A floor scrubber's squeegee hangs on an upright pin that stands in a spherical bearing. This part guides the top of that pin. It must let the pin tilt 2° to each side as the floor rolls, hold it fore and aft, and let a technician set the fore-and-aft tilt by at least 2° each way.

Datum is the pin's axis at the flat steel top of the lift arm. The bearing's centre lies 85 mm below. The pin carries a polymer bush, 23 mm in diameter and 6.8 mm long up to its 30 mm flange, with its lower end in the datum plane. When the arm lifts the squeegee, the flange comes down on this part and carries the weight. The arm has two M5 threads at 36 mm to the left and right. Its rear edge is 30 mm behind the pin, and screwdriver holes begin 50 mm to each side.

If the squeegee snags, the bush pushes with 430 N fore or aft. It is wet. One per machine, 1,000 a year.

One flat plate can do both jobs if its slots cross: one across the arm for the rolling, two along it for the setting. I laser cut it from 5 mm stainless 304, then tumble and passivate it, because paint would wear off where the bush slides. Five millimetres leaves 1.8 mm under the bush's flange. It needs that room when both tilts add up: set to 2° and rolled by 2°, the pin leans by 2.8°, and the flange's edge sinks 0.85 mm. A 6 mm plate would leave only 0.8 mm, and the flange would stop the roll at 1.8°, and at the end of the adjustment at 1.4°.

The middle slot is 23.5 mm wide and 30 mm long, and lets the bush run 3.5 mm to each side. At the plate's top, 90 mm above the bearing, that is 2.2°, so the slot's ends also stop the roll. A bush pushed against one side meets the slot's round end early, after 3.24 mm, but that is still 2.1°. A slot 29.4 mm long would stop it at 1.9°.

The two screw slots are 5.5 mm wide and allow 3.5 mm each way. At 87.5 mm above the bearing that gives 2.3°. Tilted so far in 5 mm of plate, the bush fills 23.22 mm of the middle slot's 23.5 mm. In a slot of 23.25 mm, the laser's scatter of 0.1 mm could make it bind. Friction holds the setting: 430 N on two screws at 0.15 needs 1.4 kN of clamping from each, which an M5 gives easily.

The outline of 46 × 92 mm stays on the arm at both ends of the adjustment and leaves the screwdriver holes free.

CAD program (FreeCAD, mm):

```python
"""Pitch plate. The top of the swing pin runs across in its slot, so that the beam rolls with the floor; where it is clamped along the arm sets the blades' pitch."""

import math
import FreeCAD as App
import Part
from FreeCAD import Vector

LUG_T = 4
ARM_TOP = 172
SLEEVE_Z = (81, ARM_TOP - LUG_T)
BALL, ROLL = (35, 12, 29, 16), 2  # GE 20 C: outside and width of its outer ring, its sphere, width of its inner ring; the beam rolls on it so many degrees each way
PITCH_PLATE, PITCH_T, PITCH_SCREW_Y, PITCH_TRAVEL, SLIDER_D = (46, 92, 8), 5, 36, 3.5, 23  # slid along the arm, it pitches the beam 2.3 degrees each way


def long_hole(d, low, high, thick):
    """A slot from one centre to another."""
    r = d / 2
    a, b = Vector(*low, 0), Vector(*high, 0)
    along = (b - a).normalize() * r
    side = Vector(-along.y, along.x, 0)
    wire = Part.Wire([
        Part.LineSegment(a - side, b - side).toShape(),
        Part.Arc(b - side, b + along, b + side).toShape(),
        Part.LineSegment(b + side, a + side).toShape(),
        Part.Arc(a + side, a - along, a - side).toShape(),
    ])
    return Part.Face(wire).extrude(Vector(0, 0, thick))


CLEAR = {3: 3.4, 4: 4.5, 5: 5.5, 6: 6.6, 8: 9}
BALL_Z, PITCH_TOP = SLEEVE_Z[0] + BALL[1] / 2, ARM_TOP + PITCH_T

play = (PITCH_TOP - BALL_Z) * math.tan(math.radians(ROLL)) + 0.1  # enough for a bush that is pushed against one side
wide, high, radius = PITCH_PLATE
plate = Part.makeBox(wide, high, PITCH_T, Vector(-wide / 2, -high / 2, 0))
plate = plate.makeFillet(radius, [e for e in plate.Edges if e.BoundBox.ZLength > PITCH_T / 2])
plate = plate.cut(long_hole(SLIDER_D + 0.5, (0, -play), (0, play), PITCH_T))  # the tilted bush fills 0.22 of the 0.5
for y in (-PITCH_SCREW_Y, PITCH_SCREW_Y):
    plate = plate.cut(long_hole(CLEAR[5], (-PITCH_TRAVEL, y), (PITCH_TRAVEL, y), PITCH_T))

result = plate
Part.show(result)
```
